Access covers are needed for both sides of a tower round a heated, lagged tank. Each side is 410 mm deep and 458 mm high, and takes two covers, one above the other. Take the centre of each cover's half as datum.

M4 nuts are fixed in the frame at 191 mm to either side and 95 mm above and below. A strap behind the joint between the covers has one more M4 nut for each cover, on the centre line, 95 mm from the datum towards the joint. The frame's flat faces lie in one plane.

The cover carries only its own weight and a hand leaning on it. One person takes it off to reach heater terminals, which carry 230 V; the frame is earthed. On the right side a fixed socket stands 2 mm in front of the lower cover and reaches 70 mm up from its bottom edge. We build 12 towers a year, so 48 covers.

Since the frame is flat, the cover can be a flat plate with no folds. I use 2 mm DC01 sheet, laser-cut and painted grey. At 406 x 228 mm it weighs about 1.5 kg, easy to hold with one hand while the other turns screws. On the right side the upper cover comes off first, for the lower one must be lifted 70 mm along the frame to clear the socket.

The size leaves 2 mm at each upright edge and a 1 mm joint between the two covers, enough for paint and hole tolerance. Corners have a 2 mm radius so they don't scratch.

Five 4.5 mm holes take the M4 screws. The fifth, at the middle of one long edge, pulls the joint flat where the corner screws are 382 mm apart. Turning the plate half round moves that hole from the upper edge to the lower, so one part serves all four places.

Paint all over would part the cover from the frame and the screw heads, and a loose heater wire could make it live. So I have the outer face masked, 10 mm across, round one corner hole, and put a toothed washer under that screw. It bites into the bare steel and the screw's head, and the screw carries the earth to its nut in the frame; the nuts' threads must be kept free of paint. The washer is 8 mm across, so a bare rim shows where it goes back each time, and a smear of grease keeps rust off.

CAD program (build123d, mm):

```python
"""Tower cover."""

from math import radians, tan
from build123d import *

UP = (0, 0, 1)
BACK = (0, 1, 0)
RIGHT = (1, 0, 0)
SIDES = (-1, 1)
CLEAR = {3: 3.4, 4: 4.5, 5: 5.5, 6: 6.6, 8: 9, 10: 11}  # clearance holes, ISO 273 medium


def corners(x, y):
    return [(i * x, j * y) for j in SIDES for i in SIDES]


SHEET = 2  # sheet thickness
TOWER_D = 410
TOWER_H = 458
COVER_SCREWS = corners(191, 95)
SEAM_SCREW = (0, COVER_SCREWS[-1][1])


def at(x, y, z, axis=UP, across=None):
    """A place whose z points along axis and whose x along across."""
    return Location(Plane((x, y, z), across or (BACK if abs(axis[0]) == 1 else UP if axis[0] else RIGHT), axis))


def drill(holes):
    """Each hole to its depth, with the core hole under a thread, the drill's point and the countersink."""
    tools = []
    for h in holes:
        r, core, deep = h.d / 2, round(h.d - h.pitch, 1) / 2 if h.pitch else h.d / 2, max(h.drilled, h.depth)
        mouth = [(h.sink / 2, -0.01), (h.sink / 2, 0), (r, h.sink / 2 - r)] if h.sink else [(r, -1)]
        below = [(core, h.depth), (core, deep)] if deep > h.depth else []
        half = [(0, mouth[0][1]), *mouth, (r, h.depth), *below, (0, deep + core * tan(radians(31)) * h.blind)]
        tools.append(at(*h.at, h.along) * Solid.revolve(Face(Wire.make_polygon([(x, 0, z) for x, z in half])), 360, Axis.Z))
    if tools:
        add(tools, mode=Mode.SUBTRACT)


def cut_outs(circles):
    for d in {d for _, _, d in circles}:
        with Locations(*[(x, y) for x, y, size in circles if size == d]):
            Circle(d / 2, mode=Mode.SUBTRACT)


def sized(spots, d):
    return [(x, y, d) for x, y in spots]


width = TOWER_D - 4
height = TOWER_H / 2 - 1
thickness = SHEET
cut = sized([*COVER_SCREWS, SEAM_SCREW], CLEAR[4])  # the outer face stays unpainted, 10 mm across, round one corner hole, for the toothed earthing washer
holes = ()
radius = 2

with BuildPart() as blank:
    with BuildSketch():
        RectangleRounded(width, height, radius) if radius else Rectangle(width, height)
        cut_outs(cut)
    extrude(amount=thickness)
    drill(holes)

result = blank.part
```
